A butane tank lies on two supports on the satellite's floor. Design the support; with two tanks we need four a year.

Datum is the floor's top face, below the support's centre. The tank's axis runs 210 mm above it.
- The shell is stainless steel, 345 mm across outside and 2.5 mm thick.
- Inside the tank, a stiffening disc stands 45 to 46.5 mm from the support's centre, toward the tank's end.
- The tank's two supports stand 250 mm apart, centre to centre.
- The floor is a 25 mm sandwich panel. Screws can only be driven from below.

Load per support is 2.3 kN in any direction, half of a full tank at 10 g. The tank works at 4 bar, and its thin shell must not be dented or point-loaded. The support stays on the tank for good, and the tank with its supports must unscrew from the floor.

A thin shell wants a long line of support, so this is a saddle. It is stainless steel 304 like the shell, for welding: 6 mm plate, laser cut and bent to a U, 220 mm long and 100 mm wide.

Both upright flanges are cut to the tank's 345 mm circle and touch it over about 74°. The outer flange covers 44 to 50 mm from the centre, right over the stiffening disc, so load enters the shell where it is stiffest.

Four M6 threads in the base, at ±85 across the tank and ±25 along it, take screws from below. A side load at axis height lifts two of them with 2300 x 210 / 170 / 2 = 1.4 kN each, which an M6 carries easily. A load along the tank tips it over both supports together, not over one support's short rows of screws: it lifts the four screws of one support with about 4600 x 210 / 250 / 4 = 0.97 kN each, which is less. The 6 mm plate gives one diameter of thread, enough for that load, and saves loose nuts under the tank.

CAD program (CadQuery, mm):

```python
"""Tank bracket. A saddle: both flanges are welded to the shell, the outer one over a baffle."""

import cadquery as cq

PANEL = 25
BASE_Z = 130
FLOOR_Z = BASE_Z + PANEL
TANK_R = 170
TANK_T = 2.5
TANK_Z = 365
TANK_BRACKET_T, TANK_BRACKET_BEND, TANK_BRACKET_L, TANK_BRACKET_W, TANK_BRACKET_H = 6, 9, 220, 100, 72
TANK_SCREW = (85, 25)

inside = (
    cq.Workplane("XY", origin=(0, 0, TANK_BRACKET_T))
    .box(TANK_BRACKET_L, TANK_BRACKET_W - 2 * TANK_BRACKET_T, TANK_BRACKET_H, centered=(True, True, False))
    .edges("|X and <Z")
    .fillet(TANK_BRACKET_BEND)
)

tank = (
    cq.Workplane("XZ", origin=(0, 0, TANK_Z - FLOOR_Z))
    .circle(TANK_R + TANK_T)
    .extrude(TANK_BRACKET_W, both=True)
)

bracket = (
    cq.Workplane("XY")
    .box(TANK_BRACKET_L, TANK_BRACKET_W, TANK_BRACKET_H, centered=(True, True, False))
    .edges("|X and <Z")
    .fillet(TANK_BRACKET_BEND + TANK_BRACKET_T)
    .cut(inside)
    .cut(tank)
)

screws = (
    cq.Workplane("XY")
    .rarray(2 * TANK_SCREW[0], 2 * TANK_SCREW[1], 2, 2)
    .circle(6 / 2)
    .extrude(TANK_BRACKET_T)
)

result = bracket.cut(screws)
```
